Between the two end shields of a servo motor, this body holds the stator and passes most of its 50 W of heat on to the front shield and the 40 °C air. From its rear face, the shields' joint faces lie at 0 and 77 mm, each with a 71 mm spigot 5 mm long and an O-ring; the steel stator, 70.09 mm across, sits from 28 to 63 mm and reacts 3.8 N m, and has grooves 0.5 mm deep along its back every 30°, the nearest 15° from the middle of the side opposite the plug; four M4 screws pass right through at ±34, ±22 mm. On one side a power plug, 7 mm wide, enters between 8 and 18.5 mm, an M4 earth screw sits at 26 mm, and a sealed hood with a 32.5 × 40 mm foot, centred at 18.5 mm, takes M3 screws 16 mm either side of centre. M5 screw heads, 8.5 mm across, must pass along the corners on a 90 mm circle. Yearly need: 6,000, to IP65.

Everything outside the bore can share one section, so I extrude it in 6063-T6, anodise the length, and then cut it to 77 mm, bore it and tap it. In that order the end faces and threads stay bare, and can carry the earth to the shields and the hood. The land under the earth lug would still be anodised, which insulates, so I mill it bare round the M4 hole, 9 mm wide and 0.2 mm deep. The cut runs out into the window, because the lug's barrel reaches past a round spot and would tip the lug on its edge.

The outside is a 76 mm tube with flats 78 mm apart. Ten 2 mm fins above and ten below fill the space outside the round, from 1 to 8 mm tall, and leave the corners open for the M5 heads.

The stator seat is 70 mm, so the core is held by 0.09 mm of shrink. About 0.04 mm of that goes when both reach 75 °C, so an M3 set screw keys the core as well. Its hole runs through into the bore, so the screw is bonded in with a sealing threadlocker to keep water out. A 68.6 mm shoulder, 6 mm long, stops the core at 63 mm.

A land 3 mm proud carries the hood. Its extra depth keeps the M3 holes blind, with about 1 mm left before the bore, so water cannot follow the screws in. The window is 13 × 18 mm and clears the plug by over 1 mm on every side. Lead-ins at both ends protect the O-rings.

The part in FreeCAD (millimetres):

```python
"""Housing."""

import math

import FreeCAD as App
import Part
from FreeCAD import Vector

COVER_L = 30
REAR_L = 12
HOUSING_L = 77
HOUSING_Z = COVER_L + REAR_L
LEAD_IN = 0.5
SINK = 0.4
TAP_DRILL = {3: 2.5, 4: 3.3, 5: 4.2, 12: 10.5}
CLEARANCE = {2.5: 2.7, 3: 3.4, 4: 4.5, 5: 5.5}
DRILL_POINT = 140
TIE_X, TIE_Y = 68, 44
SPIGOT_D = 71
RING_LEAD_L, RING_LEAD = 1.2, 0.5
BODY, TUBE_D, FLAT_W, FLAT_R = 78, 76, 54, 5
FINS, FIN_PITCH, FIN_T, FIN_R = 10, 5, 2, 0.5
SHOULDER_D, SHOULDER_L = 68.6, 6
LAND_W, LAND_H, LAND_R = 42, 3, 1
LAND_X = BODY / 2 + LAND_H
OUTLET_Z = HOUSING_Z + 18.5
HOOD_SCREWS = 32
HOOD_THREAD = 7.5
HOOD_DRILLED = 8.5
WINDOW_AT, WINDOW_W, WINDOW_L, WINDOW_R = -5.5, 13, 18, 4
EARTH_AT = 7.5
EARTH_SPOT_W, EARTH_SPOT_DEPTH = 9, 0.2
SLOTS = 12
STATOR_D = 70
SHEET_T, SHEETS = 0.5, 70
STACK = SHEET_T * SHEETS
STACK_Z = HOUSING_Z + 28
BACK_GROOVE_DEPTH = 0.5
LOCK_TIP = 0.4
TOOTH_ANGLES = [(k + 0.5) * 360 / SLOTS for k in range(SLOTS)]

X, Y, Z = Vector(1, 0, 0), Vector(0, 1, 0), Vector(0, 0, 1)


def polar(radius, angle):
    return radius * math.cos(math.radians(angle)), radius * math.sin(math.radians(angle))


def lean(depth, angle):
    return abs(depth) * math.tan(math.radians(angle))


def revolved(points):
    """Solid of revolution about Z, from (radius, z)."""
    corners = [Vector(r, 0, z) for r, z in points]
    face = Part.Face(Part.makePolygon(corners + corners[:1]))
    return face.revolve(Vector(0, 0, 0), Z, 360)


def placed(shape, position, outward):
    """Shape with its origin at position and its Z axis turned to outward."""
    return shape.transformed(App.Placement(position, App.Rotation(Z, outward)).toMatrix())


TIE_POINTS = [(sx * TIE_X / 2, sy * TIE_Y / 2) for sx, sy in ((1, 1), (-1, 1), (-1, -1), (1, -1))]
HOOD_POINTS = [(0, HOOD_SCREWS / 2), (0, -HOOD_SCREWS / 2)]
LOCK_X, LOCK_Y = polar(STATOR_D / 2 - BACK_GROOVE_DEPTH + LOCK_TIP / 5, TOOTH_ANGLES[0])
LOCK_Z = STACK_Z + STACK / 2


def tapped_hole(size, thread, drilled):
    """Blind tapped hole from z = 0 down, with its countersink and drill point."""
    core, mouth = TAP_DRILL[size] / 2, (size + SINK) / 2
    return revolved([(0, 0), (mouth, 0), (size / 2, size / 2 - mouth), (size / 2, -thread), (core, -thread),
                     (core, -drilled), (0, -drilled - lean(core, 90 - DRILL_POINT / 2))])


def countersunk_hole(size, depth):
    """Plain hole from z = 0 down, with a 90 degree countersink."""
    return revolved([(0, 0), ((size + SINK) / 2, 0), (size / 2, -SINK / 2), (size / 2, -depth), (0, -depth)])


def corner(x, y, radius, first, last):
    """Start, middle and end of a rounding about (x, y), between two unit directions."""
    centre = Vector(x, y, 0)
    return (centre + first * radius, centre + (first + last).normalize() * radius, centre + last * radius)


def mirrored(corners, sx, sy):
    """The corners on the other side, in running order."""
    return [tuple(Vector(p.x * sx, p.y * sy, 0) for p in reversed(c)) for c in reversed(corners)]


def housing_section():
    tube = TUBE_D / 2
    reach = tube + FIN_R

    def inward(x, y):
        return Vector(-x, -y, 0).normalize()

    # a quarter of the outline, from the flat on +X to the middle of the fins
    quarter = [corner(BODY / 2 - FLAT_R, FLAT_W / 2 - FLAT_R, FLAT_R, X, Y)]
    y = FLAT_W / 2 + FIN_R
    x = math.sqrt(reach**2 - y**2)
    quarter.append(corner(x, y, FIN_R, Y * -1, inward(x, y)))
    for k in reversed(range(FINS // 2)):
        fin = (k + 0.5) * FIN_PITCH
        outer, inner = fin + FIN_T / 2, fin - FIN_T / 2
        tip = BODY / 2 - FIN_R
        x = outer + FIN_R
        y = math.sqrt(reach**2 - x**2)
        quarter.append(corner(x, y, FIN_R, inward(x, y), X * -1))
        quarter.append(corner(outer - FIN_R, tip, FIN_R, X, Y))
        quarter.append(corner(inner + FIN_R, tip, FIN_R, Y, X * -1))
        x = inner - FIN_R
        y = math.sqrt(reach**2 - x**2)
        quarter.append(corner(x, y, FIN_R, X, inward(x, y)))

    # land for the outlet hood, thick enough for its screws and the earth screw
    land = [corner(-BODY / 2 - FIN_R, LAND_W / 2 + FIN_R, FIN_R, X, Y * -1),
            corner(-LAND_X + LAND_R, LAND_W / 2 - LAND_R, LAND_R, Y, X * -1)]

    half = quarter + mirrored(quarter, -1, 1) + land
    corners = half + mirrored(half, 1, -1)
    edges = []
    for this, following in zip(corners, corners[1:] + corners[:1]):
        edges.append(Part.Arc(*this).toShape())
        a, b = this[2], following[0]
        if abs(a.Length - tube) < 1e-6 and abs(b.Length - tube) < 1e-6:
            edges.append(Part.Arc(a, (a + b).normalize() * tube, b).toShape())
        else:
            edges.append(Part.LineSegment(a, b).toShape())
    return Part.Face(Part.Wire(edges))


def housing_bore():
    """From the rear end: spigot seat, stator seat, the stator's shoulder, front spigot seat."""
    start, stop, r = STACK_Z - HOUSING_Z, STACK_Z + STACK - HOUSING_Z, SPIGOT_D / 2
    return [(r + RING_LEAD, 0), (r, RING_LEAD_L), (r, start - 2), (STATOR_D / 2, start - LEAD_IN), (STATOR_D / 2, stop),
            (SHOULDER_D / 2, stop), (SHOULDER_D / 2, stop + SHOULDER_L), (r, stop + SHOULDER_L),
            (r, HOUSING_L - RING_LEAD_L), (r + RING_LEAD, HOUSING_L)]


outlet_z = OUTLET_Z - HOUSING_Z
housing = housing_section().extrude(Vector(0, 0, HOUSING_L))
housing = housing.cut(revolved([(0, 0), *housing_bore(), (0, HOUSING_L)]))
for x, y in TIE_POINTS:
    housing = housing.cut(Part.makeCylinder(CLEARANCE[4] / 2, HOUSING_L, Vector(x, y, 0)))

# window for the power plug
window_z = outlet_z + WINDOW_AT
window = Part.makeBox(BODY / 4, WINDOW_L, WINDOW_W, Vector(-LAND_X, -WINDOW_L / 2, window_z - WINDOW_W / 2))
window = window.makeFillet(WINDOW_R, [e for e in window.Edges if abs(e.Length - BODY / 4) < 1e-6])
housing = housing.cut(window)
rim = [e for e in housing.Edges
       if abs(e.CenterOfMass.x + LAND_X) < 1e-5 and abs(e.CenterOfMass.z - window_z) < WINDOW_W / 2 + 0.1]
housing = housing.makeChamfer(LEAD_IN, rim)

# milled bare of anodising under the earth lug, and out into the window, so that the lug lies flat
earth_z = outlet_z + EARTH_AT
spot = Part.makeBox(EARTH_SPOT_DEPTH, EARTH_SPOT_W, EARTH_AT - WINDOW_AT, Vector(-LAND_X, -EARTH_SPOT_W / 2, window_z))
spot = spot.fuse(Part.makeCylinder(EARTH_SPOT_W / 2, EARTH_SPOT_DEPTH, Vector(-LAND_X, 0, earth_z), X)).removeSplitter()
housing = housing.cut(spot)
housing = housing.cut(placed(countersunk_hole(4, BODY / 4), Vector(-LAND_X + EARTH_SPOT_DEPTH, 0, earth_z), X * -1))

# blind, so that no water follows the screws in
for along, across in HOOD_POINTS:
    hole = tapped_hole(3, HOOD_THREAD, HOOD_DRILLED)
    housing = housing.cut(placed(hole, Vector(-LAND_X, across, outlet_z + along), X * -1))

# for the set screw that keys the stator
housing = housing.cut(placed(countersunk_hole(3, BODY / 4), Vector(BODY / 2, LOCK_Y, LOCK_Z - HOUSING_Z), X))

result = housing.removeSplitter()
Part.show(result)
```
